First gear of a toy gearmotor, on the motor's own shaft. The shaft is 1 mm thick with a flat that leaves 0.8 mm, and turns at 14,000 rpm.

Heights count from the motor's front face. The shaft ends at 3.2 mm, and a deck surrounds it up to 1.0. The wheel to be driven has 32 teeth of module 0.25 in acetal, lies between 1.5 and 2.3 mm, and turns 5.1 mm away from the shaft. Another wheel sweeps over the shaft's end from 4.3 mm up. We need a reduction of 3.5 to 3.6 here.

Torque reaches 0.7 mN m when the drive's clutch slips. This is the fastest mesh, so it makes most of the noise, in a room with fifteen of these cars. It may not creep off the shaft. 80,000 a year.

Nine teeth give 32 / 9 = 3.56. So few would be undercut at their roots in standard form; (17 - 9) / 17 = 0.47 is the shift that avoids this, and I use 0.45. The gear is then 2.95 mm across its tips.

Noise settles the material: nylon runs quietly against the acetal wheel. The load is light: 0.7 / 1.12 mm = 0.6 N on a 0.8 mm face.

It is 2.2 mm long, from the deck's level to the shaft's end. Only 0.8 mm of that meshes; the rest gives the press fit length. The D-shaped bore is 0.02 mm tight, so the flat carries the torque and the squeeze stops it creeping. About 0.4 mm of wall remains under the tooth gaps.

It is injection moulded and gated on its face, so that the teeth's flanks stay clean.

The part in build123d (millimetres):

```python
"""Pinion. Its lower end is z = 0 here, which lies 1.0 above the motor's front face."""

import math
from build123d import *

CUT, COMMON = Mode.SUBTRACT, Mode.INTERSECT
SPINDLE_X, MOTOR_X = 6.6, 11.7
MESHES = [(0.25, 9, 32, MOTOR_X - SPINDLE_X, 3, 0.8), (0.3, 9, 35, SPINDLE_X, 4.3, 1), (0.3, 11, 33, SPINDLE_X, 5.8, 1.7), (0.35, 9, 29, SPINDLE_X, 8, 4)]
SHIFT, PINION_ADDENDUM, WHEEL_ADDENDUM, TIP_GAP, BACKLASH = 0.45, 0.95, 1.2, 0.15, 0.04  # long teeth stay in mesh through the bearings' play
PINION_L = 2.2
SHAFT_D = 1
SHAFT_FLAT = 0.8


def polar(angle, radius, z=0):
    return Vector(radius * math.cos(math.radians(angle)), radius * math.sin(math.radians(angle)), z)


def teeth(mesh, is_wheel, z):
    """The involute outline of that mesh's wheel or pinion at height z, with a tooth on +x."""
    module, pinion, wheel, centres = MESHES[mesh][:4]
    shifts = SHIFT, centres / module - (pinion + wheel) / 2 - SHIFT
    tips = module * (pinion / 2 + shifts[0] + PINION_ADDENDUM), module * (wheel / 2 + shifts[1] + WHEEL_ADDENDUM)
    count, tip_r, root_r = (pinion, wheel)[is_wheel], tips[is_wheel], centres - tips[not is_wheel] - module * TIP_GAP
    pitch_r = module * count / 2
    base_r = pitch_r * math.cos(math.radians(20))
    involute = lambda r: math.tan(a := math.acos(min(base_r / r, 1))) - a
    thick = module * (math.pi / 2 + 2 * shifts[is_wheel] * math.tan(math.radians(20))) - BACKLASH * is_wheel
    half = lambda r: math.degrees(thick / (2 * pitch_r) + involute(pitch_r) - involute(r))
    start_r = max(base_r, root_r)
    radii = (start_r, (2 * start_r + tip_r) / 3, tip_r)
    with BuildSketch(Plane.XY.offset(z)) as outline:
        with BuildLine():
            for k in range(count):
                at, step = k * 360 / count, 360 / count
                ThreePointArc([polar(at - half(r), r) for r in radii])
                Line(polar(at - half(tip_r), tip_r), polar(at + half(tip_r), tip_r))
                ThreePointArc([polar(at + half(r), r) for r in reversed(radii)])
                gap = (polar(at + half(start_r), start_r), polar(at + step / 2, root_r), polar(at + step - half(start_r), start_r))
                ThreePointArc(gap) if start_r > root_r else Line(gap[0], gap[2])
        make_face()
    return outline.sketch


def d_cut(plane, grow=0):
    """The section of the motor's shaft end."""
    with BuildSketch(plane) as section:
        Circle((SHAFT_D + grow) / 2)
        with Locations((SHAFT_FLAT - SHAFT_D, 0)):
            Rectangle(SHAFT_D + grow, 2 * SHAFT_D, mode=COMMON)
    return section.sketch


with BuildPart() as pinion:
    extrude(teeth(0, False, 0), PINION_L)
    extrude(d_cut(Plane.XY, -0.02), PINION_L, mode=CUT)

result = pinion.part
```
